The tilt shaft of a camera head passes out through both side walls of a cast aluminium housing. At each wall we need a removable carrier for its bearing and seal, 120 a year.

Take the wall's outer surface as zero, outwards positive. The wall is 8 mm thick with a 48 mm bore. Round the bore, a machined seat 66.5 mm across lies at -0.5 mm, with three M3 threads on a 56 mm circle, which go right through the wall. The shaft is 20 mm, and its shoulder meets the bearing's inner ring at -19 mm. The bearing is 20 × 42 × 12 mm; the lip seal is 20 × 35 × 7 mm and must be renewable from outside. A camera pod swings past at +4 mm.

The shaft turns through 110 degrees, slowly. A 3 g bump puts about 70 N on the bearing. The joint with the wall must be watertight too, in rain and frost.

Two seats and a spigot on one axis call for turning. The material is 6061-T6. Spigot and bearing seat are cut in one chucking, so the shaft's position depends on only one fit in the wall.

The spigot is 47.96 mm for the 48 mm bore and reaches in to -19 mm, where the shaft's shoulder is. The bearing enters from that end, into a 41.98 mm seat 12 mm deep. The seal enters from outside, into a 35 mm seat 7 mm deep. A lip of 30 mm bore separates them, so the seal can be changed without moving the bearing.

The 66 mm flange sits on the machined face and ends at +3 mm, which leaves 1 mm to the pod. Its three M3 screws are countersunk for the same reason. An O-ring groove from -5 to -3 mm, 1.2 mm deep to the wall's bore, squeezes a 1.5 mm cord by a fifth. It can't stop water that creeps under the flange to the three screws, whose threads pass through the wall outside it. So the screws go in with thread lock all round their threads, which fills that way in, and with sealant under their heads.

The model, in CadQuery:

```python
"""Bearing cartridge."""

import cadquery as cq

LEAD_IN = 0.5  # chamfer at shaft ends and bore mouths
GRIP = 0.02
GLAND = (2, 1.2)
CLEAR = {1.6: 1.8, 2: 2.4, 3: 3.4, 4: 4.5, 5: 5.5, 6: 6.6, 8: 9}  # ISO 273 medium
SUNK_HEAD = 2.24  # ISO 10642 head, in diameters

TILT_BEARING = (20, 42, 12)
TILT_SEAL = (20, 35, 7)
CHEEK_BORE = 48
CARTRIDGE_BOLTS = (56, 3, 90)  # pitch circle, count, first angle
SPOT_FACE = (66.5, 0.5)
CARTRIDGE_OUT, CARTRIDGE_GROOVE = (-19, [(CHEEK_BORE - 0.04, -SPOT_FACE[1]), (66, 3)]), (CHEEK_BORE - 2 * GLAND[1], -5, -5 + GLAND[0])
CARTRIDGE_IN = (-19, [(TILT_BEARING[1] - GRIP, -7), (35, -6), (30, -4), (TILT_SEAL[1], 3)])


def turned(z, steps):
    """Stacked cylinders of a stepped profile (first z, [(diameter, last z), ...])."""
    body = cq.Workplane("XY")
    for d, end in steps:
        body = body.union(cq.Workplane("XY", origin=(0, 0, z)).circle(d / 2).extrude(end - z))
        z = end
    return body


def groove(d, z0, z1):
    return cq.Workplane("XY", origin=(0, 0, z0)).circle(d).circle(d / 2).extrude(z1 - z0)


cartridge = turned(*CARTRIDGE_OUT).cut(turned(*CARTRIDGE_IN))

# flange rim, both sides of the inner lip, then the mouths
cartridge = (
    cartridge
    .edges(cq.selectors.RadiusNthSelector(-1)).chamfer(LEAD_IN)
    .edges(cq.selectors.RadiusNthSelector(0)).chamfer(LEAD_IN)
    .faces("<Z").edges().chamfer(LEAD_IN)
    .faces(">Z").edges(cq.selectors.RadiusNthSelector(0)).chamfer(LEAD_IN)
)

# the shallow step behind the bearing takes a smaller chamfer
cartridge = (
    cartridge
    .edges(cq.selectors.BoxSelector((-18, -18, -7.1), (18, 18, -6.9), boundingbox=True))
    .chamfer(LEAD_IN / 2)
)

cartridge = cartridge.cut(groove(*CARTRIDGE_GROOVE))

bolt_circle, bolt_count, first_bolt = CARTRIDGE_BOLTS
cartridge = (
    cartridge
    .copyWorkplane(cq.Workplane("XY", origin=(0, 0, 3)))
    .polarArray(bolt_circle / 2, first_bolt, 360, bolt_count)
    .cskHole(CLEAR[3], SUNK_HEAD * 3 + 0.2, 90)
)

result = cartridge
```
